Design a carrier for a microswitch with a long feeler. A robot has one on each side of its middle, as mirror images, and we need 4,000 a year in all.

Datum: the front fixing screw, x outward, y to the rear. The carrier lies on a flat block 10 mm wide, which supports it from y = −8.8 to 14.4, and M2.5 screws hold it at y = 0 and 10. A battery holder stands at y = 14.7.

The switch is 20 × 10 mm, with its centre at (−1.2, −19.3) and its length at 45°, the inner end forward. It takes M2.3 screws at (0.7, −14.5) and (−6.0, −21.2). Solder tags stand out of its rear side, from 1.7 mm above its mounting face. The feeler's heading matters, so fits should be close. A hand may press on the switch with 20 N.

A flat plate can be turned over, so one part serves both sides. It is laser cut from 3 mm acrylic, which needs no tooling and doesn't conduct under the tags.

The outline is a hockey stick. A 10.5 mm stem follows the block and ends 14.6 mm behind the front screw, 0.1 mm short of the battery holder. A 22 × 12.5 mm pad, set at 45°, carries the switch and reaches 2.5 mm behind it, under the tags.

The weakest place is the stem at the block's front edge. There 20 N on a 10.5 mm lever gives 210 N mm, and 210 / 15.75 mm³ is 13 MPa, about a fifth of what acrylic bears.

The holes are only 0.1 mm over their screws, 2.6 and 2.4 mm, because any play there turns the feeler.

The model, in build123d:

```python
"""Bracket. Hockey-stick plate that carries a microswitch. Turned over, it serves the other side."""

from build123d import *

ROW_PITCH = 20
HOLE_PITCH = 10
BRACKET_T, STEM_W, STEM_END, STEM_R, PAD_R = 3, 10.5, 4.6, 4.5, 2
BRACKET_X, BRACKET_Y = ROW_PITCH, HOLE_PITCH
PAD_FROM, PAD_TO, PAD_BACK, PAD_FRONT = -10, 12, -7.5, 5
M25_FIT, M23_FIT = 2.6, 2.4  # close on their screws, to hold the feeler's heading
SWITCH_X, SWITCH_Y, SWITCH_ANGLE = 18.8, -9.3, 45
SWITCH_HOLES, SWITCH_HOLE_Y = 9.5, -2.1


def pad_frame():
    """The switch's place on the bracket, whose origin is its front screw."""
    return Location((SWITCH_X - BRACKET_X, SWITCH_Y - BRACKET_Y), 180 + SWITCH_ANGLE)


with BuildPart() as bracket:
    with BuildSketch():
        with Locations((0, HOLE_PITCH + STEM_END)):
            RectangleRounded(STEM_W, HOLE_PITCH + STEM_END + BRACKET_Y - SWITCH_Y, STEM_R, align=(Align.CENTER, Align.MAX))
        with Locations(pad_frame() * Pos((PAD_FROM + PAD_TO) / 2, (PAD_BACK + PAD_FRONT) / 2)):
            RectangleRounded(PAD_TO - PAD_FROM, PAD_FRONT - PAD_BACK, PAD_R)
        with Locations((0, 0), (0, HOLE_PITCH)):
            Circle(M25_FIT / 2, mode=Mode.SUBTRACT)
        with Locations(pad_frame() * Pos(0, SWITCH_HOLE_Y)), GridLocations(SWITCH_HOLES, 0, 2, 1):
            Circle(M23_FIT / 2, mode=Mode.SUBTRACT)
    extrude(amount=BRACKET_T)

result = bracket.part
```
